A plastic valve has a union nut at each end. One part on the valve's side should keep both from working loose, let them be tightened freely, and release either by thumb.

- Seat: a flat pad, 28 mm along the pipe by 29 mm. Its middle is the datum. Round the stud it has a pocket, 16.6 mm along the pipe by 23 mm and 5 mm deep; the stud's foot, 5.2 mm across, comes up through it level with the pad.
- On the pad: two rails 3 mm wide, 23 mm long and 3.5 mm high, centred 10 mm either side of the middle along the pipe. A 3.2 mm plastic stud in the middle will be heat-formed to a head 5 mm across and 1.6 mm high, starting 5.4 mm above the pad.
- Nuts: each has 56 teeth, 3.6 mm wide. Tooth tips stand 25.5 mm from the middle along the pipe, roots 29 mm. They lie 3.7 to 8.1 mm above the pad.
- Vibration, and splashes of water and dilute chemicals.
- 5,000 a year.

The spring, the catch and the base can be one moulding if the material flexes without tiring, so it is acetal.

Two pawls spring from opposite corners of the base. Each is about 17 mm long and 1.8 mm thick, and slants so that the teeth ride over it one way and butt against it the other. Its tip reaches 27 mm, 1.5 mm into the teeth. Lifting clear bends it about 2 mm at the tip, a strain of 1.5 x 1.8 x 2 / 17² = 1.9%, which acetal bears. A post 12 mm high on each pawl gives the thumb something to press. It stands about 9 mm from the root, so the same lift by thumb strains the root more: 3 x 1.8 x 2 / (9 x (3 x 17 - 9)) = 2.9%, which acetal still bears.

The base is 7 mm high and hollow underneath, so it drops over the rails, and they keep it from turning. Round the stud it stays solid, with a recess in the top that takes the formed head flush.

With nothing behind it, a post can go 5 mm before it meets the base, a strain of at least 1.5 x 1.8 x 5 / 9² = 17%, which ruins the pawl and leaves its nut unlocked. So the base has a lug behind each post, its face parallel to the post's and 2 mm from it. The post's outer end touches when its middle has moved 1.5 mm, a strain of 1.5 x 1.8 x 1.5 / 9² = 5%, and the tip has moved 3.5 mm, clear of the teeth. Acetal yields only at 8% or more, so the pawl springs back. The thumb reaches the post only above the nut's teeth, which end 8.1 mm up, so the lug is 9 mm high; the post would tip over one as low as the pawl. The lugs leave the mould the same way as the base, so it is still one simple moulding.

The model, in FreeCAD:

```python
"""Nut lock."""

from math import degrees, radians, tan

import FreeCAD as App
import Part
from FreeCAD import Vector

PAD = (28, 29)
LOCK_H = 7
STUD_D = 3
STUD_HEAD_H = 1.6
Z = Vector(0, 0, 1)


def post(r, start, end, draft=1.0):
    """A round post or core pin along Z, which narrows from start to end."""
    tip = r - abs(end - start) * tan(radians(draft))
    return Part.makeCone(
        r, tip, abs(end - start), Vector(0, 0, start), Vector(0, 0, end - start)
    )


def turns(points):
    """Each corner of a counter-clockwise outline, the inward normals before, at
    and after it, its mitre for an inset of 1, and whether it is convex."""
    corners = [Vector(x, y, 0) for x, y in points]
    normals = [
        Vector(p.y - q.y, q.x - p.x, 0).normalize()
        for p, q in zip(corners, corners[1:] + corners[:1])
    ]
    found = []
    for i, p in enumerate(corners):
        before, after = normals[i - 1], normals[i]
        middle = (before + after).normalize()
        mitre = middle * (1 / middle.dot(after))
        found.append((p, (before, middle, after), mitre, before.cross(after).z > 0))
    return found


def outline(corners):
    """A closed wire through corners, each given as the three points of its arc."""
    edges = []
    for a, b in zip(corners, corners[1:] + corners[:1]):
        if a[0] != a[2]:
            edges.append(Part.Arc(*a).toShape())
        edges.append(Part.LineSegment(a[2], b[0]).toShape())
    return Part.Wire(edges)


def tapered(points, height, r=0, taper=1):
    """A prism whose sides lean in by taper, with its convex corners rounded to r.
    The sides stay at an even inset, so a cone joins them at each concave corner."""
    inset = height * tan(radians(taper))
    up = Vector(0, 0, height)
    feet, heads, faces = [], [], []
    for p, normals, mitre, convex in turns(points):
        if convex and r == 0:
            feet.append([p] * 3)
            heads.append([p + up + mitre * inset] * 3)
            continue
        pivot, reach = (p + mitre * r, -r) if convex else (p, 0)
        foot = [pivot + n * reach for n in normals]
        head = [pivot + up + n * (reach + inset) for n in normals]
        first = 0 if convex else 2
        slant = Part.LineSegment(foot[first], head[first]).toShape()
        faces.append(slant.revolve(pivot, Z, degrees(normals[0].getAngle(normals[2]))))
        feet.append(foot)
        heads.append(head)
    for i in range(len(feet)):
        a, b = feet[i - 1][2], feet[i][0]
        c, d = heads[i][0], heads[i - 1][2]
        faces.append(Part.Face(Part.makePolygon([a, b, c, d, a])))
    faces += [Part.Face(outline(feet)), Part.Face(outline(heads))]
    return Part.Solid(Part.Shell(faces))


def plate(d, z):
    """The lock's rounded outline at height z, drawn in by d."""
    half = [(PAD[0] / 2 - d, PAD[1] / 2 - d), (7.5 - d, PAD[1] / 2 - d), (3.5 - d, 23.5 - d)]
    half += [(-x, y) for x, y in half[::-1]]
    points = half + [(-x, -y) for x, y in half]
    corners = []
    for p, normals, mitre, convex in turns(points):
        r = 2.8 if convex else -2.8
        corners.append([p + Vector(0, 0, z) + (mitre - n) * r for n in normals])
    return outline(corners)


ear, pawl = 19, [(11.6, -14.3), (14, -14.3), (25.2, -1.6), (27, -0.2), (27, 0.3), (24.7, 0.6)]
lock = Part.makeLoft([plate(0, 0), plate(0.12, LOCK_H)], True, False)

# two springy pawls, which ratchet as a nut is tightened; a thumb on the post frees them
spring = tapered(pawl, 5.5)
thumb = (
    tapered([(-1.6, -3), (1.6, -3), (1.6, 3), (-1.6, 3)], 12, r=1)
    .rotated(Vector(0, 0, 0), Z, -40)
    .translated(Vector(20.5, -5, 0))
)
# a lug on the base, 2 mm behind each post, stops it before the pawl is bent too far
lug = [(12, 2.1), (17.7, -2.7), (19.7, -0.4), (12, 6.1)]
stop = tapered(lug, 9)
for angle in (0, 180):
    for part in (spring, thumb, stop):
        lock = lock.fuse(part.rotated(Vector(0, 0, 0), Z, angle))
lock = lock.removeSplitter()

# hollow, to sit over the pad's rails
rails = [(11.7, -12), (11.7, 12), (4.5, 12), (4.5, 15), (-4.5, 15), (-4.5, 12)]
rails += [(-x, -y) for x, y in rails]
hollow = tapered(rails, LOCK_H - 2.5).cut(post(STUD_D / 2 + 2.6, 0, LOCK_H - 2.5, -1))
lock = (
    lock.cut(hollow)
    .cut(post(STUD_D / 2 + 0.25, LOCK_H, 0, 0.6))
    .cut(post(3.6, LOCK_H, LOCK_H - STUD_HEAD_H, 5))
)
for y in (ear, -ear):
    lock = lock.cut(post(2.2, LOCK_H, 0).translated(Vector(0, y, 0)))
lock = lock.cut(post(1, LOCK_H, LOCK_H - 1.5).translated(Vector(10.4, -6.5, 0)))

result = lock.removeSplitter()
Part.show(result)
```
